This bracket holds the left side of a quadcopter's tilting camera and the front end of its video transmitter. A second bracket holds the camera's right side.

Datum: the axis of the front left post at the height of the camera's pivot; x aft, y inboard, z up.

- Post: 5.0 mm across. A loose spacer ends at z = -11.6, the roof begins at z = 19.
- Camera: 19 mm high with the pivot at mid-height, side face at y = 2, pivot at x = -16, M2 x 5 screw with 3.2 mm of thread. Its flat back lies 9.6 mm behind the pivot. It tilts from 0 to 35° up, held by friction, and must stop at both ends.
- Transmitter: M2 screw at (10.85, 5.5), board underside at z = 2.
- Propeller: axis at (-32.6, -45.1), tip radius 44.5 mm, blades near z = -1.

A hard landing puts 12 N on the pivot and 5 N on the transmitter's screw. Fifty a year, flown outdoors.

Sleeve, cheek and transmitter arm are one piece of sintered PA12, since their curves and levels would be slow to mill.

The sleeve is 25.4 mm long and stands on the spacer, so landings push it into the frame and not along its grip. The camera's 12 N at 16 mm becomes only about 8 N at each end of it. Its bore is reamed to 4.9 mm and slit, to spring onto the post.

The cheek is 2.4 mm thick, which leaves 2.6 mm of screw in the camera and keeps the screw head out of the propeller's path. Three windows lighten it. Behind the camera a 1.4 mm shoulder has two faces 35° apart: one stops the camera's back when level, the other at full tilt. The sleeve is about 0.1 mm too fat for that last bit: the camera's rear upper corner touches it at about 32°, so it needs a stroke of the file there.

The transmitter arm is 2 mm thick and about 5.5 mm wide. With 5 N at 8.6 mm from the sleeve it sees 12 MPa.

The model, in FreeCAD:

```python
"""Left cheek."""

import math
import FreeCAD as App
import Part
from FreeCAD import Vector

M2_CLEAR = 2.3
POST_L = 35
FRONT_X = -24
FRONT_Y = 11.5
RING_D = 7.2
RING_BORE, RING_LEAD_IN = 4.9, 0.3  # reamed
RING_SLIT = 0.6  # on the inboard side: a ring springs open by 0.4% of strain and holds 0.6 N for each mm of its height
PIVOT_X, PIVOT_Z, TILT = -40, 21, 35
CAM_W = 19
CAM_BACK = 9.6
CHEEK_T, CHEEK_BEVEL, STOP_T, SLEEVE_Z0, SLEEVE_Z1 = 2.4, 0.5, 1.4, 9.4, 34.8
CHEEK_EDGE = [(14, 13.4), (9, 13.2), (5, 12), (1, 9.4), (-2, 5.5), (-3.1, 1), (-2.2, -3), (0.3, -7), (4, -9.9), (8, -11.2), (14, -11.6)]
CHEEK_WINDOWS = [[(2.1, 6.6), (3.8, 8.6), (7.5, 10), (11.2, 10.7), (12.3, 9.4), (10.4, 7.2), (7, 5), (4.4, 4), (2.7, 4.8)],
                 [(4.5, 0.1), (5.5, 0.8), (8, 1), (10.6, 1.1), (11.4, 0.4), (10.5, -0.4), (7.6, -0.8), (5.3, -0.7)],
                 [(2.3, -4.4), (3.8, -3.3), (7.5, -4.5), (10.6, -5.8), (11.3, -7.8), (9.8, -9.4), (5.6, -8.5), (2.9, -6.5)]]
VTX_X, VTX_Y, VTX_Z = 2.1, -6, 23
VTX_HOLES = 30.5
VTX_ARM_T = 2
VTX_ARM_R = 2.7
VTX_ARM_DROP = 1.6


def sin(degrees):
    return math.sin(math.radians(degrees))


def cos(degrees):
    return math.cos(math.radians(degrees))


def polygon(points):
    """A face through 3D points."""
    return Part.Face(Part.makePolygon(points + points[:1]))


def spline(points, periodic=False):
    """An edge that runs smoothly through 3D points."""
    curve = Part.BSplineCurve()
    curve.interpolate(Points=points, PeriodicFlag=periodic)
    return curve.toShape()


def turned(points):
    """A solid of revolution about z through points (radius, z)."""
    section = polygon([Vector(r, 0, z) for r, z in points])
    return section.revolve(Vector(0, 0, 0), Vector(0, 0, 1), 360)


def ring_bore(z, length, slit_angle):
    """The bore of a ring on a standoff, from z upward, with a lead-in at each end and the slit."""
    half = [(0, 0), (RING_BORE / 2 + RING_LEAD_IN, 0), (RING_BORE / 2, RING_LEAD_IN)]
    bore = turned([(r, z + h) for r, h in half] + [(r, z + length - h) for r, h in reversed(half)])
    slit = Part.makeBox(RING_D / 2 + 0.1, RING_SLIT, length, Vector(0, -RING_SLIT / 2, z))
    return bore.fuse(slit.rotated(Vector(0, 0, 0), Vector(0, 0, 1), slit_angle)).removeSplitter()


def vtx_arm_plan(hole, root_r):
    """A tapered arm from a standoff at the origin to one of the transmitter's screws."""
    reach, heading = math.hypot(*hole), math.degrees(math.atan2(hole[1], hole[0]))
    sides = Part.makePolygon([Vector(reach, VTX_ARM_R, 0), Vector(0, root_r, 0), Vector(0, -root_r, 0), Vector(reach, -VTX_ARM_R, 0)])
    tip = Part.Arc(Vector(reach, -VTX_ARM_R, 0), Vector(reach + VTX_ARM_R, 0, 0), Vector(reach, VTX_ARM_R, 0)).toShape()
    screw = Part.Face(Part.Wire(Part.makeCircle(M2_CLEAR / 2, Vector(reach, 0, 0))))
    plan = Part.Face(Part.Wire(sides.Edges + [tip])).cut(screw).Faces[0]
    return plan.rotated(Vector(0, 0, 0), Vector(0, 0, 1), heading)


def cheek(side):
    """Sleeve and windowed plate. The origin lies on the standoff's axis, at the pivot's height."""
    inner = side * (CAM_W / 2 - FRONT_Y)

    def on_face(points):
        return [Vector(x + PIVOT_X - FRONT_X, inner, z) for x, z in points]

    back = Part.makePolygon(on_face([CHEEK_EDGE[0], (FRONT_X - PIVOT_X, CHEEK_EDGE[0][1]), (FRONT_X - PIVOT_X, CHEEK_EDGE[-1][1]), CHEEK_EDGE[-1]]))
    outline = Part.Face(Part.Wire([spline(on_face(CHEEK_EDGE))] + back.Edges))
    openings = [Part.Face(Part.Wire(spline(on_face(window), periodic=True))) for window in CHEEK_WINDOWS]
    openings.append(Part.Face(Part.Wire(Part.makeCircle(M2_CLEAR / 2, Vector(PIVOT_X - FRONT_X, inner, 0), Vector(0, 1, 0)))))
    plate = outline.cut(openings).Faces[0].extrude(Vector(0, side * CHEEK_T, 0))
    outer = inner + side * CHEEK_T
    bevelled = [e for e in plate.Edges if isinstance(e.Curve, Part.BSplineCurve) and abs(e.CenterOfMass.y - outer) < 0.01]
    plate = plate.makeChamfer(CHEEK_BEVEL, bevelled)

    # the camera's back meets this shoulder level and at full tilt
    apex = -CAM_BACK * math.tan(math.radians(TILT / 2))
    far = FRONT_X - PIVOT_X - 1
    stop = polygon(on_face([(CAM_BACK, apex), (CAM_BACK, apex - 2), (far, apex - 2), (far, apex + 5 * cos(TILT)), (CAM_BACK + 5 * sin(TILT), apex + 5 * cos(TILT))]))
    stop = stop.extrude(Vector(0, -side * STOP_T, 0))

    sleeve = Part.makeCylinder(RING_D / 2, SLEEVE_Z1 - SLEEVE_Z0, Vector(0, 0, SLEEVE_Z0 - PIVOT_Z))
    return plate.fuse(stop).removeSplitter().fuse(sleeve).removeSplitter()


hole = (VTX_X - VTX_HOLES / 2 - FRONT_X, VTX_Y + FRONT_Y)
top, knee, end = VTX_Z - PIVOT_Z, hole[0] - VTX_ARM_R - 0.2, hole[0] + VTX_ARM_R + 1
ridge = [(-RING_D, top - VTX_ARM_DROP), (2, top - VTX_ARM_DROP), (knee, top), (end, top)]

# the transmitter's front arm, which rises to its seat
arm = vtx_arm_plan(hole, 2.8).translated(Vector(0, 0, -POST_L)).extrude(Vector(0, 0, 2 * POST_L))
profile = [(x, z - VTX_ARM_T) for x, z in ridge] + ridge[::-1]
arm = arm.common(polygon([Vector(x, -POST_L, z) for x, z in profile]).extrude(Vector(0, 2 * POST_L, 0)))

part = arm.fuse(cheek(-1)).removeSplitter()
part = part.cut(ring_bore(SLEEVE_Z0 - PIVOT_Z, SLEEVE_Z1 - SLEEVE_Z0, 90))

result = part.removeSplitter()
Part.show(result)
```
